On each side of a robot's head a coloured ring is held against a metal bracket. This part closes the ring and clamps it, with no fixing visible from outside. Datum: the ring's axis and the outer face of its inner web.

- Ring: its web is 3 mm thick. Its outer rim ends 25 mm out from the web, 136 mm across there. The mouth is 128 mm in bore and 2 mm deep, and opens wider behind.
- Bracket: 4 mm thick, against the web's inner side.
- Two M3 × 12 screws come from inside the head through bracket and web, 20 mm either side of the axis.
- Load: a visitor may pull or push the ear with 50 N.
- Indoors, painted.
- Make 200 a year.

The screws arrive 25 mm below the rim, so the cap has to reach down to them. I print it in PA12 as a thin dome with two long posts inside. A mould would need deep cores for them, and 200 a year don't pay for it.

The posts are 10 mm thick and end on the web. Each takes a heat-set M3 insert in its end. Of a 12 mm screw, 7 mm lie in bracket and web, so 5 mm reach the insert. Tightening pulls post, web and bracket together, and the ring is clamped by the same two screws.

A 127.7 mm spigot enters the 128 mm mouth, so the ring centres the cap within 0.15 mm and takes a sideways push once the posts have bent through this play. They would bear the 50 N even alone: 25 N on each, at most 42 mm above the web, bends its foot with 11 MPa, and printed PA12 breaks at about 45 MPa. The dome is 132 mm across, 2 mm inside the ring's edge all round, and 17 mm high. It is about 2 mm thick at the crown, which keeps the head light.

The model, in CadQuery:

```python
"""Ear cap. Z runs outward along the ring's axis from the middle of the head: the web's inner face is at EAR_WEB, and its outer face, the datum, at Z = 200."""

import cadquery as cq

EAR_CAP = ((66, 225.1), (63, 232), (52, 238), (30, 241), (10, 242))
EAR_WEB = 197
EAR_SCREW = 20
INSERT_HOLE = {3: 4, 4: 5}  # hole diameters for heat-set inserts, by thread


def cylinders(d, height, z, points=((0, 0),)):
    """Round bars that run up from z at each point, or down if the height is negative."""
    return cq.Workplane("XY", origin=(0, 0, z)).pushPoints(points).circle(d / 2).extrude(height)


def bulged(curve):
    """A solid of revolution about Z under a smooth curve of (radius, height) points."""
    return (
        cq.Workplane("XZ")
        .moveTo(*curve[0])
        .spline(curve[1:], includeCurrent=True)
        .lineTo(0, curve[-1][1])
        .lineTo(0, curve[0][1])
        .close()
        .revolve(360, (0, 0), (0, 1))
    )


(radius, face), tip, posts = EAR_CAP[0], EAR_CAP[-1][1], [(-EAR_SCREW, 0), (EAR_SCREW, 0)]

result = (
    bulged(EAR_CAP)
    .union(cylinders(2 * radius - 4.3, -2.1, face))
    .cut(bulged([(r - 4 * (k < 2) - 1, z - 2) for k, (r, z) in enumerate(EAR_CAP)]))
    .cut(cylinders(2 * radius - 10, -2, face - 1))
    .union(cylinders(10, -(tip - EAR_WEB - 4.5), tip - 1.5, posts))
    .cut(cylinders(INSERT_HOLE[3], 8, EAR_WEB + 3, posts))
)
```
